- This piece draws a current collector's clamp tight on a crane's tow bar, from below, and anchors the collector's two cables.
- Datum: the bar's centre; x across the bar, y up. The bar is 12 mm square and stands on its corner; the strap bears on its lower flats.
- The clamp's upper half ends at y = −1.5 and must not be touched while the bar is gripped.
- Two M5 bolts at x = ±16 pull up with 2.5 kN each, through 10 mm washers and nuts 5.1 high. Their tips are at y = −16.5.
- Two cable clips, 6.5 wide, are held from below by M3 × 8 screws at x = ±3.6. Clip and washer take 2.9 of each screw. The 6.5 mm cables run along x, 9.5 to either side of the bolts, and must pass under the nuts.
- Length along the bar: 36 at most.
- Indoor use with condensation; 10,000 a year.

The V and the clip seat both run along the bar, so I extrude the section in 6061-T6 and saw it to 32 mm. The V is set so that 0.8 mm stays open above the strap on a nominal bar; the bolts then squeeze the bar and not the upper clamp.

The wings are 5.5 mm thick. They bend most where they meet the central keel: 2,500 N × 6.5 mm on a 32 × 5.5 mm section gives about 100 MPa, well inside the alloy's yield.

The keel is 19 mm wide, which clears the washers by 1.5 mm. It reaches 14 mm below the top face, so the clips sit 2.4 mm lower than the nuts and the cables pass beneath them. Two blind holes in it are tapped M3, 6 mm deep, for the 5.1 mm of screw that gets past clip and washer.

The part in FreeCAD (millimetres):

```python
"""Clamp strap, drawn shut against the clamp's upper half: on the bar it sits 0.8 lower, so the bar's centre is at y = 0.8 here."""

import math

import FreeCAD as App
import Part
from FreeCAD import Vector

BAR = 12  # bright square bar EN 10278, standing on its corner
CLAMP_W, CLAMP_D = 49, 32
SPLIT, GRIP_GAP = -1.5, 0.8  # the strap stands off the body by this gap when it grips the bar
STRAP_T, KEEL_W, KEEL_H = 5.5, 19, 14
RELIEF_R = 0.7  # frees the bar's corner at the root of each V
KING_X = 16
SEAT_ANGLE = 118
THREAD_HOLE = 5.5
CLIP_X = 3.6
CLIP_SCREW = 3
TAP_DRILL, TAP_DRILL_L, TAP_L = 2.5, 7.2, 6
POINT = 0.5 / math.tan(math.radians(SEAT_ANGLE / 2))
KEEL = SPLIT - KEEL_H
UP = Vector(0, 1, 0)


def outline(*points):
    """A prism over the clamp's depth, through points given anticlockwise."""
    wire = Part.makePolygon([Vector(x, y, -CLAMP_D / 2) for x, y in points + points[:1]])
    return Part.Face(wire).extrude(Vector(0, 0, CLAMP_D))


def span(x0, x1, y0, y1):
    return outline((x0, y0), (x1, y0), (x1, y1), (x0, y1))


def drilled(d, depth):
    """A blind hole up from the origin, with the drill's point."""
    hole = Part.makeCylinder(d / 2, depth, Vector(0, 0, 0), UP)
    return hole.fuse(Part.makeCone(d / 2, 0, d * POINT, Vector(0, depth, 0), UP))


def bar_seat(piece, centre, side):
    """Cuts a V for the bar, pointing up (1) or down (-1): its flanks run on to the split, and its root is relieved."""
    root = centre + side * BAR / math.sqrt(2)
    vee = outline((0, root), (-side * BAR, root - side * BAR), (side * BAR, root - side * BAR))
    axis = Vector(0, root - side * RELIEF_R / 2, -CLAMP_D / 2)
    relief = Part.makeCylinder(RELIEF_R, CLAMP_D, axis)
    relief.rotate(axis, Vector(0, 0, 1), -side * 90)  # turns the seam into the open V
    return piece.cut(vee).cut(relief)


core = drilled(TAP_DRILL, TAP_DRILL_L)

strap = span(-CLAMP_W / 2, CLAMP_W / 2, SPLIT - STRAP_T, SPLIT)
strap = strap.fuse(span(-KEEL_W / 2, KEEL_W / 2, KEEL, SPLIT)).removeSplitter()
strap = bar_seat(strap, GRIP_GAP, -1).removeSplitter()
long_edges = [e for e in strap.Edges if e.BoundBox.ZLength > CLAMP_D - 0.01]
strap = strap.makeFillet(0.5, long_edges)

for x in (KING_X, -KING_X):
    strap = strap.cut(Part.makeCylinder(THREAD_HOLE / 2, STRAP_T + 2, Vector(x, SPLIT - STRAP_T - 1, 0), UP))

for x in (CLIP_X, -CLIP_X):  # tapped for the cable clips
    foot = Vector(x, KEEL, 0)
    strap = strap.cut(core.translated(foot))
    strap = strap.cut(Part.makeCylinder(CLIP_SCREW / 2, TAP_L, foot, UP))

result = strap.removeSplitter()
Part.show(result)
```
